A survey drone's electronics lie between two flat decks, 2.5 mm thick and 40 mm apart, and this part closes one of the side openings against grass spray and stray tools. Measured from the drone's vertical axis, the opening lies between two clamp blocks, each 8 mm thick and 46 mm wide, centred 111 mm out and 30 degrees to either side of the opening's midline; a 7 mm pillar stands on the midline at 152 mm, and both decks have 3.4 mm holes at 131 mm out, 8 mm each side of it. It carries no load, must not hold the decks apart, and 400 are needed a year.

Nothing pushes on this part, so it can be a thin wall that fills an awkward gap. I print it in PA12 powder: 400 a year don't pay for a mould, and printing gives pegs and slanted ends at no extra cost.

In plan it is a shallow U with a 1.5 mm wall. The front stands 134 mm from the axis, inside the pillar. The two returns, 74 mm apart outside, run back to the clamp blocks and are cut to the blocks' 30 degree slant with 0.2 mm to spare. Corners have a 7 mm radius.

The wall is 39.5 mm high, so that the decks seat on their own supports and not on the skirt. Powder printing holds about 0.3 mm either way, so a wall of 39.8 mm could come out at 40.1 mm and prop the decks 0.1 mm apart; 39.5 mm leaves 0.2 mm at worst. Two 3 mm pegs, on 5 mm bosses, enter the holes in both decks and locate it without screws. They end just short of the decks' outer faces, so nothing stands proud.

The part in build123d (millimetres):

```python
"""Deck skirt."""

from build123d import *

ARMS = 6
ARM_PITCH = 60
CLAMP_AT = 111
CLAMP_T = 8
CLAMP_W = 46
DECK_T = 2.5
DECK_GAP = 40  # between the plates
SKIRT_WALL = 1.5  # skirts close the deck between the root clamps against spray and tools
SKIRT_OUT = 134  # from the centre
SKIRT_W = 74
SKIRT_R = 7
LEAD_SKIRT_AT = 106.5  # from the centre; the returns are cut off here, before the clamp blocks' slant trims them
SKIRT_PEGS = [(SKIRT_OUT - 3, v) for v in (-8, 8)]
PEG_D = 3
PEG_BOSS_D = 5
SEAM = 0.2  # left at a panel's edge
PRINT_ROOM = 0.5  # under the upper deck, as powder printing holds about 0.3 either way


def discs(diameter, points, plane=Plane.XY):
    with BuildSketch(plane) as pattern:
        with Locations(*points):
            Circle(diameter / 2)
    return pattern.sketch


def skirt(wall, pegs):
    """A wall from one root clamp to the next, about the line between their arms, with pegs into both decks."""
    with BuildPart() as piece:
        with BuildSketch():
            add(wall)
            with Locations(*pegs):
                Circle(PEG_BOSS_D / 2)
            with PolarLocations(CLAMP_AT, ARMS, ARM_PITCH / 2):
                Rectangle(CLAMP_T, CLAMP_W + 2 * SEAM, mode=Mode.SUBTRACT)
        extrude(amount=DECK_GAP - PRINT_ROOM)
        extrude(discs(PEG_D, pegs, Plane.XY.offset(SEAM - DECK_T)), DECK_GAP + 2 * DECK_T - 3 * SEAM)
    return piece.part


with BuildSketch() as wall:
    RectangleRounded(2 * SKIRT_OUT, SKIRT_W, SKIRT_R)
    offset(wall.sketch, -SKIRT_WALL, mode=Mode.SUBTRACT)
    split(bisect_by=Plane.YZ.offset(LEAD_SKIRT_AT), keep=Keep.TOP)

result = skirt(wall.sketch, SKIRT_PEGS)
```
